Four soft bumpers guard the end faces of a pallet shuttle against knocks while a forklift handles it. End-of-lane impacts are taken elsewhere.

- Each is built round a steel bar, 135 x 8 x 6 mm, whose back lies flat on the end panel. Two M4 threads, 115 mm apart and 10 mm from the bar's ends, run right through it; the screws come from the back and reach 5 mm into them.
- The bumper must touch first: a lamp beside it stands 5 mm proud of the panel.
- Along its middle it has room for 14 mm above the screw line, up to a sensor window, and 17 mm below it, down to the lamp. By the inner end of each left-hand one is a start button, whose rim, 30 mm across, is centred 24.84 mm below the screw line and 35.74 mm inboard of the nearer screw.
- It may stand out no more than 15 mm, because the next pallet is close.
- Cold stores, down to -25 °C.
- 1,600 a year.

EPDM stays elastic in the cold, so the body is moulded from it, straight onto the steel bar. The rubber covers the bar on every side but the back. The bar is plain, with no undercut to keep the rubber from pulling off, so it is degreased and coated with a bonding agent for EPDM before it goes into the mould. Plugs screwed into its threads, flush with its front, keep them clear during moulding, and the screws never touch rubber.

It stands 13 mm off the panel. That is 8 mm beyond the lamp, with 7 mm of rubber in front of the bar to give way. The body is 167 mm long and reaches 20 mm past the bar at one end and 12 mm at the other, so no steel end is exposed.

Seen from the front it tapers from 23 to 13 mm. At the narrow end of the bar nearly 3 mm of rubber still covers each side, and near the window and the lamp the body keeps within 11 mm of the screw line.

The sides have 2° of draft to leave the mould, and the outer edges are rounded by 1.5 mm.

The two corners of the wide end are rounded by 5 mm, so that the lower one passes the start button's rim with a gap of 1.4 mm. Rounded by 1.5 mm, it would pass by only 0.05 mm, which is less than a rubber moulding varies.

The model, in CadQuery:

```python
"""Buffer."""

import cadquery as cq

BUFFER_L = 167
BUFFER_ENDS = (23, 13)
BUFFER_H = 13
BUFFER_CORNER = 5  # at the wide end, which passes the start button's rim
CORE = (135, 8, 6)
CORE_FROM = 20


def outline(points):
    """A closed outline; a third number rounds that corner."""
    sketch = cq.Sketch().polygon([p[:2] for p in points + points[:1]])
    for p in points:
        if len(p) > 2:
            corner = cq.selectors.NearestToPointSelector((*p[:2], 0))
            sketch = sketch.reset().vertices(corner).fillet(p[2])
    return sketch.reset()


def buffer_body():
    wide, narrow = BUFFER_ENDS[0] / 2, BUFFER_ENDS[1] / 2
    return (
        cq.Workplane("XY")
        .placeSketch(
            outline(
                [
                    (0, -wide, BUFFER_CORNER),
                    (BUFFER_L, -narrow),
                    (BUFFER_L, narrow),
                    (0, wide, BUFFER_CORNER),
                ]
            )
        )
        .extrude(BUFFER_H, taper=2)
        # The narrow end's two corners, and the edges all round the front
        .edges(">Z or >>X[-2]")
        .fillet(1.5)
    )


def core_bar():  # plain; a bonding agent holds the rubber on it
    return (
        cq.Workplane("XY", origin=(CORE_FROM, 0, 0))
        .box(*CORE, centered=(False, True, False))
    )


result = buffer_body().cut(core_bar())
```
